The outgoing wire of a breaker pole, 2.5 to 16 mm² at 35 A, is pressed against a conductor that leads to the solenoid coil. Take as datum the centre of the coil's 2.5 mm end lead, with depths from the lead's rear flank. The lead runs sideways, from 0.7 mm left to 5.3 mm right of the conductor's middle. The wire comes down behind the conductor from a funnel 35 mm up, whose front edge is 1.1 mm deep; a barb 10.2 mm wide presses it forward, 21.5 mm up, with as much as 92 N. The barb belongs to a frame 14.4 mm wide inside that slides round the conductor. A housing shelf, 13.6 to 15 mm up, can hold the conductor. Make 180,000 a year.

Coil lead and wire lie almost in line, so a straight strip joins them: copper, 1.5 mm thick and 11 mm wide. It backs the barb over its full width and leaves 1.7 mm on each side in the frame. At 16.5 mm² it carries 2.1 A/mm².

The wire's force bends it above the shelf: 92 N x 6.5 mm = 600 N mm, or about 145 MPa. That calls for half-hard strip.

The rear face lies 1.5 mm deep, but the funnel's front edge only 1.1 mm, so a wire could land on a straight end. The top is therefore bent 1.2 mm forward over its last 5.6 mm, as a lead-in.

The strip is cropped, bent and tinned for a lasting contact with the wire. The pad for the coil stays bare for brazing. Unchecked, that heat would soften the strip as far as the shelf, and soft copper yields at about 60 MPa, less than half of the 145 MPa. Cooled jaws must therefore grip the strip between pad and shelf while it is brazed, and keep it below 200 °C from the shelf upward. The hardness at the shelf is still to be checked on the first brazed strips.

The part in build123d (millimetres):

```python
"""Current bar. x = 0 is its middle, y runs to the rear, z up; the coil lead has its rear flank at y = 19.65 and its centre at z = 92."""

from build123d import *

COIL_Y = 12.3
COIL_WIRE = 2.5
COIL_R = 6.1
STRIP = 1.5
STRIP_W = 11
LOAD_Y = COIL_Y + COIL_R + (COIL_WIRE + STRIP) / 2
CURRENT_BAR = [(LOAD_Y, 90.9), (LOAD_Y, 119), (LOAD_Y - 1.2, 124.6)]


def side(x=0):
    return Plane.YZ.offset(x)


def band(line, thickness, bend=1):
    """The edge of a strip along a centre line, bent with an inside radius of bend x thickness."""
    with BuildSketch() as edge:
        with BuildLine():
            FilletPolyline(*line, radius=(bend + 0.5) * thickness) if len(line) > 2 else Line(*line)
        trace(line_width=thickness)
    return edge.sketch


line = CURRENT_BAR
thickness = STRIP
x0 = -STRIP_W / 2
x1 = STRIP_W / 2
bend = 1

with BuildPart() as part:
    with BuildSketch(side(x0)):
        add(band(line, thickness, bend))
    extrude(amount=x1 - x0)

result = part.part
```
